A servo motor stands upright on a robot's turret, and its drive has to reach a gear far below. Design the pinion that bridges the distance. All heights are measured down from the motor's face.

The shaft is 35 mm across and ends at 70, with an M8 thread in its end. It has a collar down to 8 and a 10 mm key standing 3 mm proud. The gear to be driven has 90 teeth of module 3, lies between 195 and 219, and its axis is 171 mm away; the ratio is 3.75. A ball bearing, 60 by 95 by 18, is available between 159 and 177, and its outer ring can float in the turret.

Peak torque is 80 N m at up to 3,030 rpm. The motor is lowered in with the pinion already on it, so the teeth must find their mesh blind. They run in fluid grease. We build 2,000 robots a year with one each.

The ratio asks for 24 teeth. The peak tooth force is 80 / 0.036 = 2.2 kN, or 2.4 kN with its radial share, and it acts 207 mm below the motor. Hung from the motor shaft alone, that would bend it with 0.49 kN m, so the pinion gets a 60 mm journal for the bearing, whose middle is only 39 mm above the middle of the teeth.

The piece is 212 mm long and starts at the shaft's collar. A 59 mm shank slips through the bearing, and a 66 mm shoulder below the journal locates it. One of 64 mm would stand only 2 mm high, and the rounded corner of the bearing's ring can take up all of that. The shoulder is 3 mm long, and a 64 mm neck under it leaves 14 mm above the teeth for hob and grinding wheel to run out. The teeth are 26 mm wide, 1 mm more than the gear at each end, with 2 mm chamfers at the tip. These alone would not find the mesh blind: the flat ends of the teeth reach 37 mm from the pinion's axis and the gear's tips come in to 33 mm, so tooth can land on tooth. Both flanks of each tooth therefore have a bevel of 1 mm at 45 degrees at the lower end, which takes only the overhang. If a tooth still lands on a tooth, the fitter turns the hanging motor, whose brake holds the pinion, by up to one tooth, 15 degrees, until the teeth drop in, and then back to its screw holes, which takes the gear along.

Below the shaft the bore opens to 46 mm. An end washer bears on that step and draws the pinion up with one M8 screw. The wall under the teeth is still 9 mm.

I turn, hob, bevel, broach and case-harden 16MnCr5, then grind bore, journal and flanks.

The model, in CadQuery:

```python
"""J1 pinion. z runs down from the end of the shaft's collar, 8 below the motor's face; J1_MOTOR_Z and PINION_BEARING_Z are heights in the robot, measured up."""

import math
import cadquery as cq

PRESS = 0.02
LEAD = 0.5
KEY_GAP = 0.2
B6012_BORE, B6012_WIDTH = 60, 18
MOTOR_SHAFT, MOTOR_SHAFT_LENGTH = 35, 70
KEY_WIDTH, KEY_PROUD = 10, 3
SHAFT_COLLAR = 8
WAIST_MODULE = 3
J1_TEETH = 24
J1_MOTOR_Z = 495
J1_PINION_LENGTH, J1_PINION_WIDE = 212, 26
J1_PINION_SHANK, J1_PINION_HOLLOW = 59, 46
PINION_BEARING_Z = 318
BACKLASH = 0.15
PINION_JOURNAL, PINION_SHOULDER = B6012_BORE + PRESS, J1_MOTOR_Z - SHAFT_COLLAR - PINION_BEARING_Z
STEPS = ((PINION_JOURNAL, PINION_SHOULDER - B6012_WIDTH - 1), (66, PINION_SHOULDER), (64, PINION_SHOULDER + 3))  # (diameter, from) between shank and teeth; the shoulder reaches past the ring's corner
TOOTH_LEAD = 2  # on the ends of teeth that slide into mesh
TOOTH_BEVEL = 1  # on their flanks at the lower end, as long as the teeth reach past the gear
PINION_SEAT = MOTOR_SHAFT_LENGTH - SHAFT_COLLAR + 1  # where the end washer bears, just past the motor's shaft


def polar(r, angle):
    return r * math.cos(math.radians(angle)), r * math.sin(math.radians(angle))


def tip_radius(module, count):
    return module * (count + 2) / 2


def base_radius(module, count):
    return module * count / 2 * math.cos(math.radians(20))


def flank(module, count, r):
    """The angle by which an involute of 20 degrees has turned from the pitch circle to the radius r."""
    pressure = [math.acos(min(1, base_radius(module, count) / radius)) for radius in (r, module * count / 2)]
    return math.degrees(math.tan(pressure[0]) - pressure[0] - math.tan(pressure[1]) + pressure[1])


def gap_point(module, count, r, side, wider=0):
    """A point at the radius r on one flank of the gap about the x axis."""
    half = math.degrees((math.pi * module / 2 + BACKLASH + 2 * wider) / (module * count)) + flank(module, count, r)
    return polar(r, side * half)


def all_gaps(gap, count):
    """The gap repeated around the z axis; a tooth stands on the x axis."""
    return cq.Workplane("XY").polarArray(0, 180 / count, 360, count).eachpoint(lambda loc: gap.moved(loc))


def tooth_gaps(module, count, z0, z1):
    """Involute gaps."""
    pitch = module * count / 2
    root, tip = pitch - 1.25 * module, pitch + module + 0.2
    start = max(base_radius(module, count), root)
    right, left = ([gap_point(module, count, r, side) for r in (start, pitch, tip)] for side in (1, -1))
    floor = math.degrees(math.atan2(right[0][1], right[0][0]))
    gap = (
        cq.Workplane("XY", origin=(0, 0, z0))
        .moveTo(*right[0])
        .threePointArc(right[1], right[2])
        .lineTo(tip + 1, 0)
        .lineTo(*left[2])
        .threePointArc(left[1], left[0])
        .lineTo(*polar(root, -floor))
        .lineTo(*polar(root, floor))
        .close()
        .extrude(z1 - z0)
    )
    return all_gaps(gap.val(), count)


def bevel_gaps(module, count, end, size):
    """Bevels both flanks of each tooth at 45 degrees toward its end, by gaps that widen; they stay clear of the root."""
    pitch, ends = module * count / 2, []
    radii = (pitch - 1.1 * module, pitch, pitch + module - size / 2)
    for wider in (-size / 2, size + 0.1):
        right, left = ([gap_point(module, count, r, side, wider) for r in radii] for side in (1, -1))
        ends.append(
            cq.Workplane("XY", origin=(0, 0, end - size + wider))
            .moveTo(*right[0])
            .threePointArc(right[1], right[2])
            .lineTo(*left[2])
            .threePointArc(left[1], left[0])
            .close()
            .val()
        )
    return all_gaps(cq.Solid.makeLoft(ends, True), count)


r, tip = MOTOR_SHAFT / 2, tip_radius(WAIST_MODULE, J1_TEETH)
teeth_from = J1_PINION_LENGTH - J1_PINION_WIDE
sizes = [J1_PINION_SHANK, *(d for d, _ in STEPS)]
steps = [corner for before, (d, z) in zip(sizes, STEPS) for corner in ((before / 2, z), (d / 2, z))]
profile = [
    (r, LEAD),
    (r + LEAD, 0),
    (J1_PINION_SHANK / 2 - 1, 0),
    (J1_PINION_SHANK / 2, 1),
    *steps,
    (sizes[-1] / 2, teeth_from),
    (tip, teeth_from),
    (tip, J1_PINION_LENGTH - TOOTH_LEAD),
    (tip - TOOTH_LEAD, J1_PINION_LENGTH),
    (J1_PINION_HOLLOW / 2, J1_PINION_LENGTH),
    (J1_PINION_HOLLOW / 2, PINION_SEAT),
    (r, PINION_SEAT),
]

keyway = cq.Workplane("XY").box(r + KEY_PROUD + KEY_GAP, KEY_WIDTH, PINION_SEAT, centered=(False, True, False))

result = (
    cq.Workplane("XZ")
    .polyline(profile)
    .close()
    .revolve(360, (0, 0, 0), (0, 1, 0))
    .cut(tooth_gaps(WAIST_MODULE, J1_TEETH, teeth_from, J1_PINION_LENGTH))
    .cut(bevel_gaps(WAIST_MODULE, J1_TEETH, J1_PINION_LENGTH, TOOTH_BEVEL))
    .cut(keyway)
)
```
